- Guard over the copper that stays live in a switchgear cabinet when its main breaker is off. Electricians open the door, inspect the joints by eye, and work on the dead side above.
- No 12 mm finger may reach the live side, from the front or from above.
- Datum: cabinet's middle (x), doors' face (y), floor (z).
- Four insulating posts end at y 130, M5: x -215 and 78 at z 1430, x -215 and 120 at z 1830.
- Bay walls at x -263 and 168; a shelf below at z 1385; another guard starts above at z 1851.
- The breaker, x -82.5 to 57.5, has its front at y 140 and runs from z 1812 up past the guard. It stands on a plate, x -231 to 136, front y 250, whose feet on the rear wall reach y 298.
- A 9 mm cable bundle climbs the plate at x -190, up to 14 mm off it.
- It goes in from the front, after all of these but the other guard. 400 a year.

Live copper has to be covered from the front and also from above, where someone may drop a hand or a screw while working on the dead side. One sheet does both: 3 mm clear flame-retardant polycarbonate, cut flat and bent hot once along its top. It insulates, and the joints stay visible.

- The front is 417 mm wide and 456 mm high. It leaves 7 mm at each wall and 8 mm over the shelf, less than a finger.
- The top runs back to y 296.5, just short of the plate's feet.
- The top is cut out round the breaker and its plate with 1.5 mm of play, and a notch 17 mm wide passes the cable bundle. All these cut-outs are open to the rear, so the shield slides on from the front with breaker, plate and cables in place.
- An 11.5 mm strip is left in front of the breaker and joins the two sides of the top.
- Four 5.5 mm holes take the posts' screws.

The part in CadQuery (millimetres):

```python
"""Supply shield. Before and over all that stays live with the main breaker off: its top is bent back, and fits round the breaker and the main plate.
The origin is the breaker's middle on the front's rear face (x -12.5, y 130, z 1940 in the cabinet); here +y runs up and +z toward the operator."""

import cadquery as cq

PLATE_T = 2  # doors, walls, shelves and mounting plates
CLEAR = {3: 3.4, 4: 4.5, 5: 5.5, 6: 6.6, 8: 9, 10: 11, 12: 13.5}  # clearance holes, ISO 273
FRAME_X = 295  # sheets and screw heads stay within the width
POST_W = 30
INNER_X = FRAME_X - POST_W
MULLION_X = 200  # its web
FILLER_Z = 1375
BUS_PLATE_Y = 300
BAY_LEFT = -INNER_X + PLATE_T
BAY_RIGHT = MULLION_X - POST_W - PLATE_T
BAY_X = (BAY_LEFT + BAY_RIGHT) / 2
SHELF_UP = 10
STANDOFF_L = 120
SHIELD_T = 3
LINK_REACH = 35  # from a vertical bar to its joint on the horizontal bar
MAIN = dict(w=140, d=110)  # 630 A frame
MAIN_X, MAIN_Z = BAY_X + LINK_REACH, 1940
MAIN_PLATE_Y = 250
MAIN_PLATE_X = (-230, 135)
SHIELD_Y, SHIELD_SEAM = MAIN_PLATE_Y - STANDOFF_L, 1850  # the supply side has a shield of its own
SHIELD_W, SHIELD_PLAY, LOOM_NOTCH = BAY_RIGHT - BAY_LEFT - 14, 1.5, 17
SUPPLY_SHIELD_POSTS = [(x, SHIELD_SEAM - 20) for x in (-215, 120)]
LONG_POSTS = [(-215, 1430), (78, 1430)]  # on the bus plate
CT_TIE = (-190, 1760)


def block(xs, ys, zs):
    """A box between the limits."""
    return (
        cq.Workplane("XY")
        .box(xs[1] - xs[0], ys[1] - ys[0], zs[1] - zs[0], centered=False)
        .translate((xs[0], ys[0], zs[0]))
    )


def shield_sheet(low, high, posts, corner=5):
    """About the main breaker's middle."""
    return (
        cq.Workplane("XY", origin=(BAY_X - MAIN_X, (low + high) / 2 - MAIN_Z, 0))
        .rect(SHIELD_W, high - low)
        .extrude(SHIELD_T)
        .edges("|Z and <Y")
        .fillet(corner)
        .faces(">Z")
        .workplane(origin=(0, 0, 0))
        .pushPoints([(x - MAIN_X, z - MAIN_Z) for x, z in posts])
        .hole(CLEAR[5])
    )


top, middle = SHIELD_SEAM - 1 - MAIN_Z, BAY_X - MAIN_X
back, plate, through = SHIELD_Y - BUS_PLATE_Y, SHIELD_Y - MAIN_PLATE_Y, (top - 2 * SHIELD_T, top)
left, right = (x - MAIN_X + side * (PLATE_T / 2 + SHIELD_PLAY) for x, side in zip(MAIN_PLATE_X, (-1, 1)))

sheet = shield_sheet(FILLER_Z + SHELF_UP + 8, SHIELD_SEAM - 10, SUPPLY_SHIELD_POSTS + LONG_POSTS)

# the top, bent back with an inside radius of one thickness
flange_end = back + PLATE_T + SHIELD_PLAY
flange = (
    cq.Workplane("YZ", origin=(middle - SHIELD_W / 2, 0, 0))
    .polyline([
        (top - 10, 0),
        (top - SHIELD_T, 0),
        (top - SHIELD_T, flange_end),
        (top, flange_end),
        (top, SHIELD_T),
        (top - 10, SHIELD_T),
    ])
    .close()
    .extrude(SHIELD_W)
    .edges(cq.selectors.NearestToPointSelector((middle, top - SHIELD_T, 0)))
    .fillet(SHIELD_T)
    .edges(cq.selectors.NearestToPointSelector((middle, top, SHIELD_T)))
    .fillet(2 * SHIELD_T)
)

tie_x = CT_TIE[0] - MAIN_X
result = (
    sheet.union(flange)
    .cut(block((left, right), through, (back, plate + SHIELD_PLAY)))
    .cut(block((-MAIN["w"] / 2 - SHIELD_PLAY, MAIN["w"] / 2 + SHIELD_PLAY), through, (back, plate + MAIN["d"] + SHIELD_PLAY)))
    .cut(block((tie_x - LOOM_NOTCH / 2, tie_x + LOOM_NOTCH / 2), through, (back, plate + LOOM_NOTCH)))
)
```
